- Holds a shut-off valve, or a plug, on a water port. It is turned by hand, and the valve must still swivel in it.
- Datum: the end of the neck.
- Neck: male G1 thread (33.25 x 2.309), at least 19 long. Its end face is free from 26.2 mm outward.
- Valve: body 24.4 mm, with two rigid catches 26.4 across whose upper faces are 5 up. They taper to 23.2 below. A flange starts 8.3 up. A hose nut swings round with the valve; it hangs down to 6.2 up and comes within 17 mm of the axis.
- Plug: rims of 26.6 mm, reaching 4.8 up at their edge.
- On two of the necks another nut begins 20.5 below the end. On the other two, insulation begins 17 below it.
- Pressure lifts valve or plug with 24 N.
- Wet hands, fresh or sea water.
- 16,000 a year, since each product has four ports.

If the nut clamped the valve, the valve could not swivel. So the nut seats on the neck itself, on a step from 30 mm outward, and only traps what is inside.

A lip with a 24.8 mm hole does the trapping. It is pushed once over the valve's two catches, which stand 0.8 mm beyond it on each side. Only two places are stretched, so the lip goes oval, and polypropylene recovers from that. It then lies 5 mm above the neck's end, over the catches, and passes the 24.4 mm body with 0.2 mm to spare. The plug's rims fit under the same lip, so one mould serves all four ports.

The thread is 16 mm long, nearly seven turns, and stays 4.5 mm clear of the nut below, but only 1 mm clear of the insulation. An unscrewing core forms it.

Sixteen ribs stand about 1.4 mm proud of the skirt for wet fingers. They taper upward, so the cavity lifts off. Skirt and ribs end in a rounded shoulder, which passes under the valve's hose nut.

The model, in CadQuery:

```python
"""Ring nut."""

import cadquery as cq

G1 = 33.25

rib = (
    cq.Workplane("XZ")
    .polyline([(14.5, 7.9), (14.5, 5), (18, -1), (18, -13), (20.9, -13), (20.6, -2)])
    .radiusArc((14.5, 7.9), -12)
    .close()
    .extrude(1.2, both=True)
    .intersect(
        cq.Workplane("YZ")
        .polyline([(-1.1, -13), (1.1, -13), (0.75, 8), (-0.75, 8)])
        .close()
        .extrude(25)
    )
)
ribs = (
    cq.Workplane("XY")
    .polarArray(0, 0, 360, 16)
    .eachpoint(lambda loc: rib.val().moved(loc))
)

nut = (
    cq.Workplane("XZ")
    .polyline([(14.2, 8), (12.4, 8), (12.4, 5), (13.4, 5), (13.5, 3.5), (15, 0), (G1 / 2, 0), (G1 / 2, -16),
               (21.1, -16), (21, -13), (19.5, -13), (19.2, -2)])
    .radiusArc((14.2, 8), -13.5)
    .close()
    .revolve(360, (0, 0), (0, 1))
    .union(ribs)
)

result = nut
```
